We need a part that holds down the root of a rubber inlet flap in a pool cleaner's dirt tray. Take the top of the middle boss as datum. Three bosses, 6.5 mm across, stand in a line 56 mm apart, level with the inlet's rim, each with a pilot for a 2.9 mm thread-forming screw (head 5.5). The flap is silicone, 1.5 thick and 148 long. It lies on the bosses, has 5.8 mm holes there, and its rear edge is 5.5 behind their line. In front it lies on the rim, which is 2.5 wide. A rib 2 wide runs from each boss to the rim, level with both, and between the ribs the flap's root has nothing under it. The inlet opening starts 7.5 in front of the line, and suction bends the flap up there by as much as 50°. A round wall stands 7.5 behind the middle boss. The flap should be squeezed by about 0.2 mm, however hard the screws are driven. Chlorinated water, out of the sun. 60,000 a year.

The squeeze must not depend on the screwdriver, so the strip carries its own stops. Three collars, 5.6 mm across and 1.3 high, pass through the flap's 5.8 mm holes and stand on the bosses. The 1.5 mm sheet is left with 1.3 mm.

The strip is 11 wide and centred on the bosses. Its rear edge lines up with the flap's and stays 2 mm off the round wall. Its front edge ends 2 mm short of the opening, which leaves the flap a free line to bend along. At 128 long it runs 8 mm past the outer screws, and 2.5 mm of thickness keeps the sheet from lifting between them. There the strip's front edge reaches over the rim by less than 0.5 mm, and behind the rim nothing lies under the sheet. So the squeeze is at the bosses, their ribs and the rim's rear edge.

It is injection moulded in ABS, which is stiff enough and needs no sun resistance here. The whole shape lies in one mould half, and the screw holes taper from 3.45 to 3.3 mm.

The part in CadQuery (millimetres):

```python
"""Flap strip. Its collars stand on the tray's bosses, and set how far the flap is squeezed.
Z is up from the strip's underside, which lies 1.3 above the top of the middle boss; Y runs along the bosses."""

import cadquery as cq

DRAFT = 1.0
CLEAR = 3.3
STRIP_PITCH, STRIP_SIZE, STRIP_COLLAR_D = 56, (11, 128, 2.5), 5.6
INLET_FLAP_T = 1.5
SQUEEZE = 0.2  # how far the flap is pressed under the strip

width, length, thickness = STRIP_SIZE
outline = cq.Sketch().rect(width, length).vertices().fillet(2)
strip = (
    cq.Workplane("XY", origin=(0, 0, thickness))
    .placeSketch(outline)
    .extrude(-thickness, taper=DRAFT)
)
collars = (
    cq.Workplane("XY")
    .rarray(1, STRIP_PITCH, 1, 3)
    .circle(STRIP_COLLAR_D / 2)
    .extrude(SQUEEZE - INLET_FLAP_T, taper=DRAFT)
)
holes = (
    cq.Workplane("XY", origin=(0, 0, -INLET_FLAP_T))
    .rarray(1, STRIP_PITCH, 1, 3)
    .circle((CLEAR + 0.15) / 2)
    .extrude(INLET_FLAP_T + thickness, taper=DRAFT)
)

result = strip.union(collars).cut(holes)
```
